Job: hold the top of a drone's landing leg under the body, at the front right and rear left as you face its nose.
Datum: the point where the leg's axis meets the flat mounting face above; x outward, y to the rear, seen at the front right.
- The leg is a carbon tube, 18 outside, leaning outward by 19.5 degrees. It is glued in, and an M4 bolt along y crosses it 34 down its axis.
- Three M4 bolts come down through the mounting face and reach 9 below it: (19.3, -7.4), (-52.1, 0.4) and (-20.3, 32.2).
- A battery slides past underneath: inboard of x = -19 its top is 23 below the face.
- A hard landing bends the leg outward with 160 N m, and one bolt may take 3 kN.
- Rain and mud.
- 240 a year.

Two of the bolts are far from the leg and the battery leaves little height, so the part becomes a flat foot with a leaning sleeve. I mill it from solid 6061-T6, then tumble and anodise it. A welded one would lose its temper just where the moment turns the corner.

The foot is 12 mm thick, which leaves 11 mm over the battery and takes all 9 mm of thread. It reaches 8 mm beyond each bolt's centre.

The sleeve is 23 mm square and 50 long. Its bore, 18.2, leaves a glue line of 0.1 mm and holds 42 mm of the leg. Just under the foot the sleeve carries the full 160 N m. A 23 mm square less the bore has a modulus of about 1560 mm³, so it sees some 100 MPa, against a yield near 240. The upper 24 mm, where the moment is largest, keeps its square corners; lower down they are rounded to 7. The cross hole runs along y, through the neutral axis of the landing's bending.

The model, in CadQuery:

```python
"""Mirrored leg socket."""

import math
import cadquery as cq

ARM_Z = 490  # arm axes above the floor
ARM_ANGLES = (45, 135, 225, 315)
SIDES = (1, -1)
LEAD_IN = 0.5
PLATE_T = 2
CLAMP_H = 22
CLAMP_BOLT = 22.5
CLAMP_STATIONS = (66, 122)
TUB_BASE = 2
FLOOR_GAP = 2.85
TUB_FLOOR = -CLAMP_H - PLATE_T - FLOOR_GAP - TUB_BASE
SKID_X = 240
GEAR_D = 18
FOAM_D = 35
SKID_Z = FOAM_D / 2
LEG_Y = 63
LEG_ANGLE = 19.5
LEG_DROP = ARM_Z + TUB_FLOOR - SKID_Z
LEG_TOP_X = SKID_X - LEG_DROP * math.tan(math.radians(LEG_ANGLE))
LEG_SEAT = 8
LEG_CROSS = 34
FOOT_T, FOOT_EDGE, SHOE_W, SHOE_L, SHOE_ROUND, SHOE_R, SHOE_BORE = 12, 8, 23, 50, 24, 7, GEAR_D + 0.2  # leg socket


def turned_by(point, angle):
    x, y = point
    c, s = math.cos(math.radians(angle)), math.sin(math.radians(angle))
    return x * c - y * s, x * s + y * c


def at_clamps(offset, stations=CLAMP_STATIONS):
    """A pair of places at each root clamp, arm by arm."""
    return [turned_by((r, s * offset), a) for a in ARM_ANGLES for r in stations for s in SIDES]


SEAT_BOLTS, CLAMP_BOLTS = (at_clamps(CLAMP_BOLT, [r]) for r in CLAMP_STATIONS)
FOOT_TOE = CLAMP_BOLTS[1]
FOOT_BOLTS = [(x - LEG_TOP_X, y - LEG_Y) for x, y in (FOOT_TOE, *SEAT_BOLTS[:2])]
RIVET_HOLE = 4.1
LEG_LEAN = cq.Plane(cq.Location((0, 0, 0), (0, -LEG_ANGLE, 0)))  # -z runs down the leg, outward along x
mirrored = True

toe, outer, inner = FOOT_BOLTS

shoe = (
    cq.Workplane(LEG_LEAN)
    .placeSketch(cq.Sketch().rect(SHOE_W, SHOE_W).vertices().fillet(SHOE_R))
    .extrude(-SHOE_L)
)
foot = (
    cq.Workplane("XY")
    .polyline([toe, outer, inner, (toe[0], -toe[1])])
    .close()
    .offset2D(FOOT_EDGE, "arc")
    .extrude(-FOOT_T)
)
above = cq.Workplane("XY").box(4 * SHOE_W, 4 * SHOE_W, 4 * SHOE_W, centered=(True, True, False))

socket = (
    cq.Workplane(LEG_LEAN)
    .rect(SHOE_W, SHOE_W)
    .extrude(SHOE_ROUND, both=True)
    .union(shoe)
    .cut(above)
    .union(foot)
    .edges("|Y")
    .filter(lambda e: abs(e.Center().z + FOOT_T) < 0.01 and abs(e.Length() - SHOE_W) < 0.01)
    .fillet(3.2)
)

leg_end = cq.Plane(
    origin=LEG_LEAN.toWorldCoords((0, 0, -SHOE_L)),
    xDir=LEG_LEAN.xDir,
    normal=-LEG_LEAN.zDir,
)
socket = socket.copyWorkplane(cq.Workplane(leg_end)).cskHole(
    SHOE_BORE, SHOE_BORE + 2 * LEAD_IN, 90, depth=SHOE_L - LEG_SEAT
)

rivet = (
    cq.Workplane("XZ", origin=LEG_LEAN.toWorldCoords((0, 0, -LEG_CROSS)))
    .circle(RIVET_HOLE / 2)
    .extrude(SHOE_W, both=True)
)
socket = (
    socket.cut(rivet)
    .copyWorkplane(cq.Workplane("XY"))
    .pushPoints(FOOT_BOLTS)
    .hole(4, FOOT_T + 2.5)
)
if mirrored:
    socket = socket.mirror("XZ")

result = socket
```
